The wishbones of a steered axle hang on pins between two upright 8 mm steel bulkheads. Braking pushes the pins endways and tries to bow these plates. Design the stiffener that leads the push into the frame.

Coordinates lie on the bulkhead's face, from the vehicle's middle and the floor:
- below, a tie 50 mm wide, its top face at 230 mm, from 210 to 260 mm out;
- above, a rail's underside at 598.5 mm, from 455 to 505 mm out;
- upper pin at 400 mm out, 416 mm up, with a retaining plate round it, 17 mm in radius, that reaches downward;
- lower pin at 300 mm out, 215 mm up, its plate reaching upward to 260 mm.

The upper pin pushes with 2.6 kN in a full stop, twice that against a kerb. 200 pieces a year, four to a vehicle.

Plate 8 mm thick is weak out of its plane: a strip 100 mm wide has a section modulus of only 1.07 cm³. A flat bar set on edge gives far more for little steel. Mine is S355, 8 x 45 mm, with 8 x 45² / 6 = 2.7 cm³.

It runs from 245 mm out on the tie to 470 mm out under the rail, so it leans 31.4° and is 432 mm long. That line passes about 41 mm inboard of the upper pin's axis and clears both retaining plates. If the rib took the whole push at mid-length, 2.6 kN x 0.432 / 4 = 0.28 kN m would give 104 MPa, and 208 MPa against a kerb. The bulkhead shares the load, so the real stress is lower.

Both ends are sawn to the same mitre to sit flat on tie and rail. One piece then serves left and right, on either bulkhead. Flat bar of this size needs no further cutting.

The part in FreeCAD (millimetres):

```python
"""Bulkhead rib. Stands on edge on a bulkhead, mitred to the tie below and the rail above.

Drawn about its own middle: x runs along the bar, y through its thickness, z square to the bulkhead.
"""

import math
import FreeCAD as App
import Part
from FreeCAD import Vector

BODY_TOP = 700
THIN = 1.5
RAIL = (50, 100, 3)
BEAM = (50, 50, 5)
TUBE = BEAM[0]
FRAME_TOP, FRAME_BOTTOM = BODY_TOP - THIN, 180
RAIL_BOTTOM = FRAME_TOP - RAIL[1]
BAY_FLOOR = FRAME_BOTTOM + TUBE
PLATE = 8
BULKHEAD_RIB = (PLATE, 45)
RIB_FOOT = 245
RIB_HEAD = 470

RIB_LEAN = math.atan2(RIB_HEAD - RIB_FOOT, RAIL_BOTTOM - BAY_FLOOR)
RIB_L = (RAIL_BOTTOM - BAY_FLOOR) / math.cos(RIB_LEAN)

t, mitre = BULKHEAD_RIB[0] / 2, BULKHEAD_RIB[0] / 2 * math.tan(RIB_LEAN)
z = -BULKHEAD_RIB[1] / 2
outline = Part.makePolygon([
    Vector(-RIB_L / 2 - mitre, -t, z),
    Vector(RIB_L / 2 - mitre, -t, z),
    Vector(RIB_L / 2 + mitre, t, z),
    Vector(mitre - RIB_L / 2, t, z),
    Vector(-RIB_L / 2 - mitre, -t, z),
])
rib = Part.Face(outline).extrude(Vector(0, 0, BULKHEAD_RIB[1]))

result = rib
Part.show(result)
```
